- Ends a 220 mm square mast and joins it to a lifting head that can be taken off.
- Datum: the mast's axis.
- The head's top is a flat plate, 20 thick, that can be threaded. Two upright plates along its front and back edges stand 250 apart. Cylinder couplings begin 182 to left and right.
- Load: 7 kN hanging, plus 1.4 kN m rocking the head left and right when the carriage stops.
- A 10 mm hose and an 8 mm cable come down inside the mast and go on into the head.
- Bolts are driven from above.
- 40 a year.

The room settles the outline. Front to back there is 250 between the upright plates, so the foot is 240 and passes with 5 each side. That leaves 10 beyond the mast, enough for a weld but not for a bolt. All eight M16 bolts therefore stand left and right, at x ±135, and the foot is 320 wide, clear of the couplings.

At 135 a 30 mm washer stays 10 from the mast's face. The mast's wall is 5, so its fillet reaches out 7 at most, and the washer lies clear of it. This row also resists the rocking best: 1.4 kN m over 270 and four bolts adds 1.3 kN to the 0.9 kN that each bolt carries from the weight.

The plate is 20 thick S355. The bolts act only 25 from the mast's face, so it sees about 14 MPa and stays flat. A 50 mm hole in the middle passes hose and cable. It is laser cut, then drilled in a jig.

The model, in build123d:

```python
"""Mast foot."""

from build123d import *

SIDES = (-1, 1)
CLEAR = {4: 4.5, 5: 5.5, 6: 6.6, 8: 9, 10: 11, 12: 13.5, 16: 17.5, 20: 22}
CABLE_HOLE = 50
MAST_FOOT = (320, 240, 20)
FOOT_BOLTS = [(s * 135, y) for s in SIDES for y in (-90, -30, 30, 90)]


def boss(d, z0, z1, spots=((0, 0),), mode=Mode.ADD):
    with Locations(*[(x, y, (z0 + z1) / 2) for x, y in spots]):
        Cylinder(d / 2, abs(z1 - z0), mode=mode)


def bore(d, z0, z1, spots=((0, 0),)):
    boss(d, z0, z1, spots, Mode.SUBTRACT)


def plate(w, h, t, r=3, x=0, y=0, z=0, mode=Mode.ADD):
    with BuildSketch(Plane.XY.offset(z)) as face:
        with Locations((x, y)):
            RectangleRounded(w, h, r)
    extrude(face.sketch, amount=t, mode=mode)


with BuildPart() as piece:
    plate(*MAST_FOOT, 10)
    bore(CABLE_HOLE, 0, MAST_FOOT[2])
    bore(CLEAR[16], 0, MAST_FOOT[2], FOOT_BOLTS)

result = piece.part
```
